Inside the wet-area cabinet of an air-driven pump, one support, 200 a year, carries the air controls above the floor sheet. From the midpoint between two M6 weld studs, 80 mm apart with weld rims 7.5 mm wide, a filter-regulator hangs by its 30 mm neck 26 mm to the right and 26 mm forward, reaches 126 mm down and drains through a tube in a 17 mm grommet below it; a reversing valve has its back 44 mm behind the studs and M4 screws 76 mm up, 2 mm right and 46 mm left; and its two exhaust pipes pass 23 mm grommets 33 mm behind the studs, 4 and 40 mm left. The regulator and its attached valve weigh 0.6 kg, and screw heads overhead leave 196 mm of height.

A single folded U offers the three faces needed: a foot on the studs, an upright for the reversing valve and a shelf for the regulator. It is laser-cut from 4 mm 304, which stands the damp without paint. At that thickness the M4 screws get 4 / 0.7 = 5.7 turns of thread in the upright itself, so they need no nuts.

It is 175 mm high. That leaves 41 mm under the regulator's drain for its tube, and 21 mm below the screw heads overhead.

The stud holes are 8 mm, so they pass over the weld rims and the foot lies flat. A 20 mm hole clears the drain's grommet. The exhaust pipes come down just where foot and upright meet, so 64 of the 110 mm of that bend is cut away. The remaining 46 mm carries the weight of the regulator and its valve at 6 N × 72 mm / (46 × 4² / 6) = 3.5 N/mm², which leaves plenty for a hand on the knob.

CAD program (CadQuery, mm):

```python
"""Valve bracket. Foot, upright and shelf; the origin is under the middle of the upright's front face."""

import cadquery as cq

X, Z = cq.Vector(1, 0, 0), cq.Vector(0, 0, 1)
BASE_Z = 120
BODY_W = 200
AIR_INLET = cq.Vector(BODY_W / 2, -45, 157)
BULKHEAD_L = 22
TUBE_D = 8
FITTING_RISE = 16
BRACKET_W, BRACKET_H, BRACKET_Y, BRACKET_LEG = 110, 175, 4, 94
BRACKET_T, BRACKET_R = 4, 5
STUD_PITCH = 80
STUD_Y = -40
STUD_HOLE = 8
REG_W, REG_TOP, REG_NECK = 40, 22, 30
BOWL_THREAD = 8
REG_AT = cq.Vector(AIR_INLET.x - BULKHEAD_L - 2 * FITTING_RISE - REG_W / 2, -66, BASE_Z + BRACKET_H - BRACKET_T - REG_TOP)
BOWL_AT = REG_AT + Z * (BOWL_THREAD - REG_W / 2)
COUPLING_HEX = 8
DUMP_W = 40
DUMP_AT = REG_AT - X * ((REG_W + DUMP_W) / 2 + COUPLING_HEX)
VALVE_T = 22
EXHAUSTS = 36
VALVE_THREAD, VALVE_SCREWS = 4, [cq.Vector(-11, 0, side * 24) for side in (-1, 1)]
VALVE_AT = cq.Vector(DUMP_AT.x, BRACKET_Y - VALVE_T / 2, 185)
EXHAUST_PIPE_D = 14
BOWL_DRAIN = cq.Vector(BOWL_AT.x, BOWL_AT.y, 0)
GROMMET_WALL = 3
BRACKET_NOTCH_X = VALVE_AT.x + (EXHAUSTS + EXHAUST_PIPE_D) / 2 + 2 * GROMMET_WALL


def block(x, y, z):
    """Each side is (from, to)."""
    return cq.Workplane("XY", origin=(x[0], y[0], z[0])).box(
        x[1] - x[0], y[1] - y[0], z[1] - z[0], centered=False
    )


def channel(width, height, leg, t, r):
    """A folded U: its back stands behind the XZ plane, and its legs reach forward."""
    span = (-width / 2, width / 2)
    outside = block(span, (-leg, t), (0, height)).edges("|X and >Y").fillet(r + t)
    inside = block(span, (-leg, 0), (t, height - t)).edges("|X and >Y").fillet(r)
    return outside.cut(inside)


bracket = channel(BRACKET_W, BRACKET_H, BRACKET_LEG, BRACKET_T, BRACKET_R)

drain_hole = (
    cq.Workplane("XY")
    .center(BOWL_DRAIN.x, BOWL_DRAIN.y - BRACKET_Y)
    .circle((TUBE_D + 4 * GROMMET_WALL) / 2)
    .extrude(BRACKET_T)
)
notch = block((-BRACKET_W / 2, BRACKET_NOTCH_X), (-VALVE_T - GROMMET_WALL, BRACKET_T), (0, 4 * BRACKET_T))  # for the exhaust pipes
stud_holes = (
    cq.Workplane("XY")
    .pushPoints([(side * STUD_PITCH / 2, STUD_Y - BRACKET_Y) for side in (-1, 1)])
    .circle(STUD_HOLE / 2)
    .extrude(BRACKET_T)
)
neck_hole = (
    cq.Workplane("XY", origin=(0, 0, BRACKET_H))
    .center(REG_AT.x, REG_AT.y - BRACKET_Y)
    .circle((REG_NECK + 0.5) / 2)
    .extrude(-BRACKET_T)
)
valve_holes = (
    cq.Workplane("XZ")
    .pushPoints([(VALVE_AT.x + at.z, VALVE_AT.z - at.x - BASE_Z) for at in VALVE_SCREWS])
    .circle(VALVE_THREAD / 2)
    .extrude(-BRACKET_T)
)

result = bracket.cut(drain_hole).cut(notch).cut(stud_holes).cut(neck_hole).cut(valve_holes)
```
